The top of a small gear case needs a cover that also holds the spindle's upper bearing. Datum: spindle axis, top face of the case.

- Case: 38 mm wide (x ±19), y from -23 to 19, open at the top with a 34.4 mm bore on the axis. M3 threads on a 29.6 mm square.
- Bearing: sealed, 8 x 16 x 5 mm, from 7 to 2 mm below the datum. A selected shim, nominally 0.5 mm, lies on its outer ring and sets the preload.
- Spindle nut: 13 mm diameter, turning, from 2 mm below to 2 mm above.
- A hand knob turns above, its underside 9 mm up.

The tool end can push up with 18 N along the spindle and load this bearing with 15 N sideways. The bearing's position decides how truly the stone turns. Oil mist and grit outside. 200 a year.

The bearing must be true to the case's bore, so the cap centres itself there: a 34.36 mm spigot, 3 mm deep, leaves only 0.04 mm. The bearing seat should be cut in the same clamping as the spigot, which is why I mill both from one piece of 6061 instead of adding a bearing ring.

Below the spigot a 22 mm neck reaches down round the bearing, with 3 mm of wall. The seat is 15.99 mm, a light press, and 6 mm deep. Its floor backs the shim, so the shim's thickness sets the preload when the four screws are drawn down. For that, the bearing must first be pressed home on the shim in the cap, by its outer ring; the cap then goes over the spindle, and the nut on through the hole above. If the cap were drawn down over a bearing already held by the nut, the press would load the balls, and its grip would set the preload instead of the shim.

A 13.5 mm hole lets the 13 mm nut turn freely. The 4 mm plate matches the case's outline. Its M3 screws are countersunk and leave nothing proud under the knob; the countersinks come within 0.8 mm of the edge, which is the thinnest place. The 18 N of thrust is trivial for four screws.

The model, in FreeCAD:

```python
"""Index cap. The spindle's axis stands at x = -13.5, y = 0, and the case's top face at z = 70."""

import FreeCAD as App
import Part
from FreeCAD import Vector


def grid(first, second):
    return [(a, b) for a in first for b in second]


def square(a, b=None, at=(0, 0)):
    """The corners of a hole pattern a by b."""
    b = b or a
    return grid((at[0] - a / 2, at[0] + a / 2), (at[1] - b / 2, at[1] + b / 2))


def both(half, middle=0):
    return middle - half, middle + half


CLEARANCE = {2.5: 2.9, 3: 3.4, 4: 4.5, 5: 5.5, 6: 6.6}
SUNK_HEAD = 2.24  # ISO 10642, times the thread's diameter
BEARING_FIT = -0.01
LEAD_IN = 0.4
B688 = (8, 16, 5)
SPINDLE_X = -13.5
INDEX_X, INDEX_Y, INDEX_Z, INDEX_CAP_TOP = both(19, SPINDLE_X), (-23, 19), (15, 70), 74
WHEEL_ROOM = 34.4
SPINDLE_SEATS = (20, 63)
INDEX_CAP_SCREWS, CAP_SPIGOT_Z, SHIM = square(29.6, at=(SPINDLE_X, 0)), 67, 0.5


def disc(d, span, at):
    """A round pad along Z over a span."""
    return Part.makeCylinder(d / 2, span[1] - span[0], Vector(at[0], at[1], span[0]))


def seat(at, z, d, depth):
    """A bearing seat or register, with its lead-in, upward from its mouth at z."""
    lead_in = Part.makeCone(d / 2 + LEAD_IN, d / 2, LEAD_IN, Vector(at[0], at[1], z))
    return lead_in.fuse(disc(d, (z + LEAD_IN, z + depth), at))


def countersunk(at, z, m, depth):
    """A countersunk screw's hole, downward from its mouth at z."""
    mouth = SUNK_HEAD * m + 0.04
    sunk = (mouth - CLEARANCE[m]) / 2
    head = Part.makeCone(CLEARANCE[m] / 2, mouth / 2, sunk, Vector(at[0], at[1], z - sunk))
    return head.fuse(disc(CLEARANCE[m], (z - depth, z - sunk), at))


axis, foot = (SPINDLE_X, 0), SPINDLE_SEATS[1] - 0.5

part = Part.makeBox(
    INDEX_X[1] - INDEX_X[0],
    INDEX_Y[1] - INDEX_Y[0],
    INDEX_CAP_TOP - INDEX_Z[1],
    Vector(INDEX_X[0], INDEX_Y[0], INDEX_Z[1]),
)
part = part.fuse(disc(WHEEL_ROOM - 0.04, (CAP_SPIGOT_Z, INDEX_Z[1]), axis))
part = part.fuse(disc(22, (foot, CAP_SPIGOT_Z), axis)).removeSplitter()
part = part.cut(seat(axis, foot, B688[1] + BEARING_FIT, B688[2] + SHIM + 0.5))
part = part.cut(disc(13.5, (foot, INDEX_CAP_TOP), axis))
for screw in INDEX_CAP_SCREWS:
    part = part.cut(countersunk(screw, INDEX_CAP_TOP, 3, INDEX_CAP_TOP - INDEX_Z[1]))

result = part.removeSplitter()
Part.show(result)
```
